End cap for a rack cover: it closes the left end, holds the status window and light pipes, is gripped for pulling, and stops the cover on the chassis ear with up to 60 N. x is from the rack's centre, z from the ear, mm.

- Frame ledge at z 15.5, 2.5 thick, open within y ±21.5 beyond x −218; 2.9 screws at (−232.5, ±27.5), which also hold spring clips under it at (−232.5, ±33.5), and at (−212.5, ±26.5), the latter in sockets 5.95 wide, 0.5 deep.
- The face sheet ends at x −207.5, z 16.5, rising to 24.5 at −196.5; cover its end.
- Drive bay: edge x −218, z 10. M6 heads, 12 wide, at (−232.5, ±22.2).
- Window: 42 × 19.8 × 1.5 at the outer end, with a funnel centred on (−229.7, −8), 13 × 8.5 inside at z 19.5, wall 1, widening to 17.2 × 21 outside at z 25.
- Three 3 mm rods on a 1.2 plate, at ±3 about (−231.5, 10) but for the corner at (−228.5, 7), down to z 11; no light between them.

Outline: x beyond −241.3 and y beyond ±44 are barred. V-0; straight-opening mould; 20,000 a year.

A hollow box in PC-ABS V0, moulded in one pull, does all of this. It is 37 mm long and 86 mm high at the foot and 26.5 mm deep, with 2 mm walls. The outside leans 3° so that a grained surface releases from the mould.

The skirt stands on the ear. It is stepped up to 10.5 mm over the drive bay and cut to the slope of the face, whose end it overlaps by about 2.5 mm. The end wall is notched 60 mm wide and 4 mm high to clear the M6 heads.

Four 5.8 mm bosses reach the ledge, each tied to a wall by a 1.2 mm rib; the inner two enter the sockets and place the cap. The window's seat is 1.5 mm deep, so the window ends flush, beside a 1 mm groove. Below it lie the funnel's opening and a recess for the rods' plate. Crossed walls, 1.2 mm thick, run down to z 11 and part the rods below their plate.

The part in CadQuery (millimetres):

```python
"""Left cap."""

from math import copysign, radians, tan
import cadquery as cq

WIDTH, HEIGHT = 482, 86  # within a rack 19 2U panel, 482.6 x 88.1
WALL = 2
SIDE_DRAFT = 3  # grained outer walls
DRAFT = 1
RIB_DRAFT = 0.5
RIB = 1.2
PLAY = 0.15  # a side, between mouldings
SHEET_PLAY = 0.5  # round the pressed skin
CHASSIS_Z = 10
BODY_X = 7.5  # middle of the frame and the face sheet; their sizes count from here
KNEE, END = (204, 24.5), (215, 16.5)
BODY_HALF = END[0]
SKIN_T = 0.61
LEDGE_Z = 13
LEDGE_T = 2.5
TAB_R = 1.5
BOSS_D = 5.8
BOSS_FLOOR = 1.5
PILOT_D = 2.3
SOCKET_H = 0.5  # the bosses of the plain screws stand in sockets of the ledges and place the caps
PLAIN_SCREWS = [(-212.5, side * 26.5) for side in (-1, 1)]  # hold a cap, but no clip
CAP_Z, CAP_EDGE_R, CAP_CORNER_R = 26.5, 0.6, 1.8
LEFT_CAP_L = 37
STEP_Z = 10.5
LEFT_LEG_L = 22.5
NOTCH_W, NOTCH_Z = 60, 4  # in the end wall
GROOVE_X, GROOVE_W, GROOVE_H = -219.2, 1, 1.2
WINDOW_W, WINDOW_T = 42, 1.5
WELL_AT, WELL_MOUTH, WELL_FLOOR, WELL_H, WELL_T, WELL_BEVEL = (-229.7, -8), (17.2, 21), (13, 8.5), 7, 1, 1
PIPE_AT, PIPE_PITCH, PIPE_D = (-231.5, 10), 6, 3  # on three corners of a square, the nearest 1.9 clear of the rack screw's head
PIPE_Z = CHASSIS_Z + 1  # 1 off the lamps
COMB_T = 1.2
COMB_PLAY = 0.2
BAFFLE_REACH = 5.5  # crossed walls part the pipes down to their inlets
LEFT_CLIP_X, LEFT_CLIP_Y = -232.5, 33.5
CLIP_REACH = 6
LEFT = -WIDTH / 2
SEAT_Z = CAP_Z - WINDOW_T
LEDGE_TOP = LEDGE_Z + LEDGE_T
WINDOW_END = GROOVE_X - GROOVE_W / 2
COMB_Z = SEAT_Z - COMB_PLAY
CLIP_SCREWS = [(LEFT_CLIP_X, side * (LEFT_CLIP_Y - CLIP_REACH)) for side in (-1, 1)]
CAP_SCREWS = CLIP_SCREWS + PLAIN_SCREWS
PIPES = [(x * PIPE_PITCH / 2, y * PIPE_PITCH / 2) for x, y in ((-1, -1), (-1, 1), (1, 1))]


def slope(degrees):
    return tan(radians(degrees))


def block(x0, x1, width, z0, z1, draft, y=0):
    """A block of these sizes at z0 that narrows toward z1."""
    return (
        cq.Workplane("XY", origin=((x0 + x1) / 2, y, z0))
        .rect(x1 - x0, width)
        .extrude(z1 - z0, taper=draft)
    )


def pin(at, d, z0, z1, draft):
    """A round pin of diameter d at z0 that widens toward z1."""
    length = abs(z1 - z0)
    cone = cq.Solid.makeCone(
        d / 2, d / 2 + length * slope(draft), length, cq.Vector(*at, z0), cq.Vector(0, 0, z1 - z0)
    )
    return cq.Workplane(obj=cone)


def under_face():
    """All that lies under the left end of the face, with play. Past its end the line runs level, on the ledges."""
    level = LEDGE_TOP + SKIN_T
    foot = END[0] + (END[1] - level) * (END[0] - KNEE[0]) / (KNEE[1] - END[1])
    return (
        cq.Workplane("XZ", origin=(BODY_X, HEIGHT, SHEET_PLAY))
        .polyline([
            (-KNEE[0], KNEE[1]),
            (-foot, level),
            (LEFT, level),
            (LEFT, -HEIGHT / 4),
            (-KNEE[0], -HEIGHT / 4),
        ])
        .close()
        .extrude(2 * HEIGHT)
        .edges(cq.selectors.NearestToPointSelector((BODY_X - foot, 0, level + SHEET_PLAY)))
        .fillet(TAB_R)
    )


def cap_body(inset=0):
    """The outside of the cap, or with an inset the room in it."""
    return (
        block(LEFT + inset, LEFT + LEFT_CAP_L - inset, HEIGHT - 2 * inset, 0, CAP_Z - inset, SIDE_DRAFT)
        .edges("not #Z")
        .fillet(CAP_CORNER_R - inset / 2)
        .faces(">Z")
        .edges()
        .fillet(CAP_EDGE_R)
    )


def skirt_cuts():
    """Where the cap's skirt is cut back for the chassis, for the end of frame and skin, and for the rack screws."""
    leg_x, frame_x = LEFT + LEFT_LEG_L, BODY_X - (BODY_HALF + SHEET_PLAY + 2 * PLAY)
    return (
        block(frame_x, 0, 2 * HEIGHT, 0, CAP_Z, RIB_DRAFT)
        .intersect(under_face())
        .union(block(leg_x, 0, 2 * HEIGHT, 0, STEP_Z, RIB_DRAFT))
        .union(block(LEFT - 2 * WALL, LEFT + 2 * WALL, NOTCH_W, 0, NOTCH_Z, SIDE_DRAFT))
    )


def cap_room():
    """The room in the cap, round its screw bosses, each of which a rib ties to a wall."""
    room = cap_body(WALL)
    for x, y in CAP_SCREWS:
        reach = HEIGHT / 2 - abs(y)
        end = LEDGE_TOP - SOCKET_H * ((x, y) in PLAIN_SCREWS)
        room = (
            room.cut(pin((x, y), BOSS_D, end, CAP_Z, RIB_DRAFT))
            .cut(block(x - RIB / 2, x + RIB / 2, reach, CAP_Z, LEDGE_TOP, RIB_DRAFT, y + copysign(reach / 2, y)))
            .union(pin((x, y), PILOT_D, CAP_Z - BOSS_FLOOR, end, RIB_DRAFT))
        )
    return room


def well():
    """The outside of the funnel through which the shelf number is read, with play, below the window seat."""
    grow = WELL_T + PLAY
    throat = [size - 2 * WELL_BEVEL for size in WELL_MOUTH]
    floor_z = CAP_Z - WELL_H - WELL_T
    return (
        cq.Workplane("XY", origin=(*WELL_AT, floor_z))
        .rect(WELL_FLOOR[0] + 2 * grow, WELL_FLOOR[1] + 2 * grow)
        .workplane(offset=SEAT_Z - floor_z)
        .rect(throat[0] + 2 * grow, throat[1] + 2 * grow)
        .loft(ruled=True)
    )


def left_cap_dents(grow=0):
    """Groove, window seat and the recess for the light pipes; grown by a wall, their undersides."""
    (x, y), half = PIPE_AT, (PIPE_PITCH + PIPE_D) / 2 + 2 * PLAY + grow
    recess_x = LEFT - WALL if grow else LEFT + SEAT_Z * slope(SIDE_DRAFT) + WALL
    groove = block(
        WINDOW_END - grow / 2, WINDOW_END + GROOVE_W + grow / 2, 2 * HEIGHT,
        CAP_Z, CAP_Z - GROOVE_H - grow * 0.75, SIDE_DRAFT,
    )
    seat = block(
        LEFT - WALL, WINDOW_END + PLAY + grow, WINDOW_W + 2 * PLAY + 1.2 * grow,
        CAP_Z, SEAT_Z - grow, DRAFT,
    )
    recess = block(recess_x, x + half, 2 * half, CAP_Z, COMB_Z - COMB_T - grow, DRAFT, y)
    return groove.union(seat).union(recess)


def left_cap_room():
    x, y = PIPE_AT
    return (
        cap_room()
        .cut(left_cap_dents(WALL))
        .cut(block(LEFT, x + BAFFLE_REACH, RIB, SEAT_Z, PIPE_Z, RIB_DRAFT, y))
        .cut(block(x - RIB / 2, x + RIB / 2, 2 * BAFFLE_REACH, SEAT_Z, PIPE_Z, RIB_DRAFT, y))
        .union(skirt_cuts())
    )


pipe_holes = (
    cq.Workplane("XY", origin=(*PIPE_AT, PIPE_Z))
    .pushPoints(PIPES)
    .circle(PIPE_D / 2 + PLAY)
    .extrude(CAP_Z)
)

result = (
    cap_body()
    .cut(left_cap_room())
    .cut(left_cap_dents())
    .cut(well())
    .cut(pipe_holes)
)
```
